- Under a sail canister, two tensioned cords are melted to let the sail out. This part anchors the cords and holds the heaters against them.
- Datum: where the cords come down through the base's flat underside (z = 0). Two 0.6 mm polyethylene cords, 1.6 apart, up to 74 N each.
- Heaters: two resistors, 3.5 mm diameter, 9 long, with 0.6 mm leads at both ends. They may reach 310 °C at the rated 4.8 V in a burn of at most 24 s. Either one must cut both cords.
- Cords turn and end on 2.5 mm steel pins.
- Base: M2.5 threads at (16.8, ±6).
- A snap switch lies against the +y side at y 9.5: M2 screws at x 24.6 and 29.4, z -3.4.
- Free depth below the base: 8 mm.
- The cords must be renewable by hand from below.
- Needed: 2 a year.

The heat must go into the cords, so metal is out. I mill the seat from phenolic laminate, which insulates and takes threads. It won't stand 310 °C for long, so charring round the pockets has to be checked after full burns.

The block is 39 × 19 × 7 mm. A 4 mm slot runs through it, so the cords are in plain view from below. They turn round a first pin, pass under both heaters and end on a second pin at x 21. The pins lie higher than the heaters' undersides, so the cords dip by 20 degrees and are pulled against both.

At the first pin the cords turn 70 degrees: 2 × 148 × sin 35° = 170 N. The 16 mm pin bears on 6 mm each side of the slot, which gives 170/(12 × 2.5) = 5.7 MPa.

The heater pockets are 3.7 wide and open below, with 1.2 mm slots for the leads. The cords' pull alone would keep the heaters in them only until the cords are cut or renewed; then a heater that may still be hot and live would hang loose on its leads. So I cement both heaters in, round and under their ends, 2.5 mm on each side of the cords' slot, with a cement that stands 350 °C and is kept out of that slot. It grips the laminate where this may char, so its hold has to be checked after full burns too. A heater that fails is renewed together with its seat. Two countersunk screws hold the seat up, though the cords' pull does so too.

The part in build123d (millimetres):

```python
"""Heater seat. Hangs from the base: its top is z = 0, and the cords come down at its origin."""

import math
from build123d import *

CLEAR = {2: 2.4, 2.5: 2.9, 3: 3.4}
SUNK_HEAD = 2.24  # ISO 10642: head over thread
PRESS = 0.02
BASE_Z = 36
CORD_D = 0.6
CORD_PIN = (2.5, 6)
CORD_BEND_R = (CORD_PIN[0] + CORD_D) / 2
LOWER_DECK_Z = 42.5
SEAT_X, SEAT_W, SEAT_H = (-5, 34), 19, 7
SEAT_SCREWS = [(16.8, -6), (16.8, 6)]
SEAT_HOLE = 6.3
HEATER_D = 3.5
HEATER_L = 9
HEATER_LEAD = 0.6
HEATER_X, HEATER_Z, ANCHOR_X = (6.2, 11.4), -3.75, 21  # backup, then main; z from the seat's top
CORD_SLOT_X, CORD_SLOT_W, HEATER_POCKET, LEAD_SLOT = (-2.5, 25), 4, (HEATER_D + 0.2, HEATER_L + 1), 1.2
CORD_DIP, CORD_LOW = math.radians(20), HEATER_Z - (HEATER_D + CORD_D) / 2  # each heater turns the cords by the dip, so their tension draws them into both
CORD_TURNS = [x + s * (HEATER_Z - CORD_LOW) * math.tan(CORD_DIP / 2) for x, s in zip(HEATER_X, (-1, 1))]
CORD_KNEE = CORD_LOW + CORD_TURNS[0] * math.tan(CORD_DIP)
SEAT_PINS = [(CORD_BEND_R, CORD_KNEE + CORD_BEND_R * math.tan(math.pi / 4 - CORD_DIP / 2)), (ANCHOR_X, CORD_LOW + (ANCHOR_X - CORD_TURNS[1]) * math.tan(CORD_DIP))]  # x, z
SWITCH_HOLES = 4.8
LEVER_T = 0.4
STATUS_X = 27
STATUS_TIP = (-15.2, -9.7)
STATUS_Z = LOWER_DECK_Z + STATUS_TIP[1] - LEVER_T / 2
DOWN = (Align.CENTER, Align.CENTER, Align.MAX)


def sunk(d):
    """Hole and countersink radius for an ISO 10642 screw."""
    return dict(radius=CLEAR[d] / 2, counter_sink_radius=SUNK_HEAD * d / 2, counter_sink_angle=90)


def facing(at, way):
    return Location(Plane(origin=at, z_dir=way))


STATUS_HOLES = [STATUS_X + s * SWITCH_HOLES / 2 for s in (-1, 1)]

with BuildPart() as seat:
    with Locations((SEAT_X[0], 0)):
        Box(SEAT_X[1] - SEAT_X[0], SEAT_W, SEAT_H, align=(Align.MIN, Align.CENTER, Align.MAX))
    with BuildSketch():
        with Locations((sum(CORD_SLOT_X) / 2, 0)):
            SlotOverall(CORD_SLOT_X[1] - CORD_SLOT_X[0], CORD_SLOT_W)
    extrude(amount=-SEAT_H, mode=Mode.SUBTRACT)
    # pockets, in which the heaters are cemented by their ends, clear of the cords' slot
    with BuildSketch(Plane.XY.offset(HEATER_Z + HEATER_D / 2)):
        with Locations(*[(x, 0) for x in HEATER_X]):
            RectangleRounded(*HEATER_POCKET, 1)
    extrude(amount=-SEAT_H, mode=Mode.SUBTRACT)
    with Locations(*[(x, 0, HEATER_Z + HEATER_LEAD / 2) for x in HEATER_X]):
        Box(LEAD_SLOT, SEAT_W, SEAT_H, align=DOWN, mode=Mode.SUBTRACT)
    with Locations(*[facing((x, 0, z), (0, 1, 0)) for x, z in SEAT_PINS]):
        Hole((CORD_PIN[0] - PRESS) / 2)
    with Locations(*[facing((x, y, -SEAT_H), (0, 0, -1)) for x, y in SEAT_SCREWS]):
        CounterSinkHole(**sunk(2.5))
    with Locations(*[facing((x, SEAT_W / 2, STATUS_Z - BASE_Z), (0, 1, 0)) for x in STATUS_HOLES]):
        Hole(2 / 2, SEAT_HOLE)

result = seat.part
```
